This part caps a drone's hollow wing (left, seen from the front) and holds a small display behind a window.

Datum: centre of the front rotor's ring; a inboard, b up, c forward.

- Wing mouth, in the plane c 34.6, corners (a, b, radius): (30.2, 4.95, 1), (26.2, 4.05, 8), (3.6, 4.05, 3), (−1.5, 1, 0), (−1.5, −2.6, 0), (6, −8, 5), (30.2, −8, 1.5).
- The wing is hollow for at least 2 mm behind; its inboard inner wall is at a 29.1.
- From a 30.3 inboard, the drone's frame stands forward of c 34.6, beside the part.
- Window: 1 mm thick, a 4.2 to 27.8, b −6.5 to 2.4, corners R2 to R2.8, with a 0.6 mm notch in its inboard edge from b −2 to 0.2. Its front lies at c 36.8.
- Display: body behind c 34.6, a 7.2 to 27.4, b −6.3 to 2.2. A raised face, a 7.8 to 25.2, b −5.5 to 1.4, stands 1 mm forward.

Handling knocks, sunlight, 0 to 40 °C. 500,000 a year.

Window and display sit on opposite faces of one thin frame, so the part is a ring with a ledge between them. PC-ABS suits it: it moulds flat, bonds well and takes knocks. It must be a UV-stabilised grade, as sunlight yellows a plain one and makes it brittle. It is injection-moulded, with the gate on a spigot that disappears into the wing.

The back follows the wing's mouth exactly, and the body is 2.25 mm deep. Toward the front its upper and lower edges are drawn in by 0.7 mm and its outboard end by more, which rounds off the wing's corner.

The window's seat has 0.05 mm of play all round and is 1.05 mm deep, so the pane ends 0.05 mm below the rim. Behind it a ledge 0.7 mm wide and 1.2 mm thick carries the pane. The opening inside the ledge clears the display's raised face by 0.3 mm above and below, and the display's body bonds to the ledge's back along three sides: 0.5 mm wide above and below, and 0.3 mm inboard. Outboard it ends about 2 mm short of the ledge, so the space behind the pane is open to the wing there.

Two spigots reach 1.5 and 1.2 mm into the wing and set the part's height. The wing's wall is 1.1 mm thick. The inboard spigot stands about 0.2 mm from the wing's inner wall and is 9.9 mm high, which leaves about 0.15 mm free above and below. At 6.8 mm it would have about 1.7 mm free there, and a jig would have to set the height. The outboard spigot is 4.35 mm high. Its outer corners have about 0.15 mm free above and below, under and over the wing's slanting walls, so it keeps the part level and lets it shift outboard by only about 0.2 mm. While the glue sets, the part need only be pressed against the wing's mouth.

The part in build123d (millimetres):

```python
"""Display bezel."""

import math
from build123d import *

DRAFT = 1
WING_TOP, WING_BOTTOM, WING_FACE, WING_SEAM = 4.05, -8, -36.8, -34.6  # from the middle of a front ring; the last two are minus the brief's c
BEZEL_X = -30.2
WING_END = [(-3.6, WING_TOP, 3), (1.5, 1), (1.5, -2.6), (-6, WING_BOTTOM, 5)]
PANE_Z, PANE_T, PANE_LEDGE = (-6.5, 2.4), 1, 0.7
DISPLAY_PANE = [(-27.8, PANE_Z[0], 2), (-4.6, PANE_Z[0], 2.8), (-4.2, PANE_Z[1], 2.4), (-27.8, PANE_Z[1], 2),
                (-27.8, 0.2), (-27.2, -0.3), (-27.2, -1.5), (-27.8, -2)]


def outline(points):
    """A closed wire in XY through corners (x, y) or (x, y, radius)."""
    spots, runs = [Vector(*p[:2]) for p in points], []
    for k, p in enumerate(points):
        here = spots[k]
        back, on = (spots[k - 1] - here).normalized(), (spots[(k + 1) % len(spots)] - here).normalized()
        half, radius = math.radians(back.get_angle(on)) / 2, p[2] if len(p) > 2 else 0
        reach = radius / math.tan(half)
        runs.append((here + back * reach, here + (back + on).normalized() * (radius / math.sin(half) - radius), here + on * reach) if radius else (here,))
    edges = []
    for run, following in zip(runs, runs[1:] + runs[:1]):
        edges += [Edge.make_three_point_arc(*run)] if len(run) > 1 else []
        edges.append(Edge.make_line(run[-1], following[0]))
    return Wire(edges)


def grown(points, by):
    """The corners of an outline that lies so much further out."""
    spots, out = [Vector(*p[:2]) for p in points], []
    turn = math.copysign(1, sum(a.cross(b).Z for a, b in zip(spots, spots[1:] + spots[:1])))
    for k, p in enumerate(points):
        a, b = (spots[k] - spots[k - 1]).normalized(), (spots[(k + 1) % len(spots)] - spots[k]).normalized()
        moved = spots[k] + Vector(a.Y + b.Y, -a.X - b.X) * (turn * by / (1 + a.dot(b)))
        radius = p[2] if len(p) > 2 else 0
        out.append((moved.X, moved.Y, radius and max(radius + by * turn * math.copysign(1, a.cross(b).Z), 0.1)))
    return out


def oblong(x0, x1, y0, y1, radius=0):
    return [(x0, y0, radius), (x1, y0, radius), (x1, y1, radius), (x0, y1, radius)]


def ruled(sections):
    """A solid with straight flanks from each section to the next; those that are flat are true planes."""
    return Solid(Shell([Face(Wire.make_polygon([edge @ 0 for edge in face.outer_wire().order_edges()]))
                        if face.geom_type == GeomType.BSPLINE and len(face.edges()) == 4 and face.is_planar else face for face in Solid.make_loft(sections, True).faces()]))


def stack(levels, at=Location()):
    """A solid through outlines at heights: (corners, z)."""
    return ruled([at * Pos(0, 0, z) * outline(points) for points, z in levels])


def prism(points, z0, z1, draft=0, at=Location()):
    """An outline at z0, drawn to z1 and narrowing by the draft."""
    if not draft:
        return at * Solid.extrude(Face(Pos(0, 0, z0) * outline(points)), (0, 0, z1 - z0))
    return stack([(points, z0), (grown(points, -abs(z1 - z0) * math.tan(math.radians(draft))), z1)], at)


def bezel_outline(end=0, root=0):
    """The mouth of a wing; its outer end is drawn in, and its root let out, by so much."""
    return [(BEZEL_X - 0.9 * root, WING_TOP + 0.9, 1), (BEZEL_X + 4, WING_TOP, 8), *((x - end * share, *rest) for (x, *rest), share in zip(WING_END, (0, 1, 1, -0.3))), (BEZEL_X - 0.9 * root, WING_BOTTOM, 1.5)]


PANE_SEAT = -WING_FACE - PANE_T
SPIGOT_X, SPIGOT_Y, SPIGOT_TIP = (BEZEL_X + 1.3, BEZEL_X + 2.5), (-6.75, 3.15), -WING_SEAM - 1.5  # a bezel's inner spigot, 0.15 clear of the wing above and below


def bezel(panes):
    """A wing's cap, for the right side, with seats for its panes."""
    with BuildPart() as cap:
        add(stack([(grown(bezel_outline(end, inset), -inset), z) for end, inset, z in ((0, 0, -WING_SEAM), (1.8, 0.04, -WING_FACE - 0.7), (2.5, 0.3, -WING_FACE - 0.15), (2.7, 0.7, -WING_FACE + 0.05))]))
        add([prism(oblong(*SPIGOT_X, *SPIGOT_Y, 0.3), -WING_SEAM + 0.2, SPIGOT_TIP, DRAFT),
             prism(oblong(-2.4, -1.3, -3.1, 1.25), -WING_SEAM + 0.2, -WING_SEAM - 1.2, DRAFT)])  # spigots; they set the cap's height in the wing
        for pane in panes:
            add([prism(grown(pane, 0.05), PANE_SEAT, 38, -DRAFT), prism(grown(pane[:4], -PANE_LEDGE), 34, 38)], mode=Mode.SUBTRACT)
    return cap.part


with BuildPart() as cap:
    add(bezel([DISPLAY_PANE]))
    mirror(about=Plane.YZ, mode=Mode.REPLACE)

result = cap.part
```
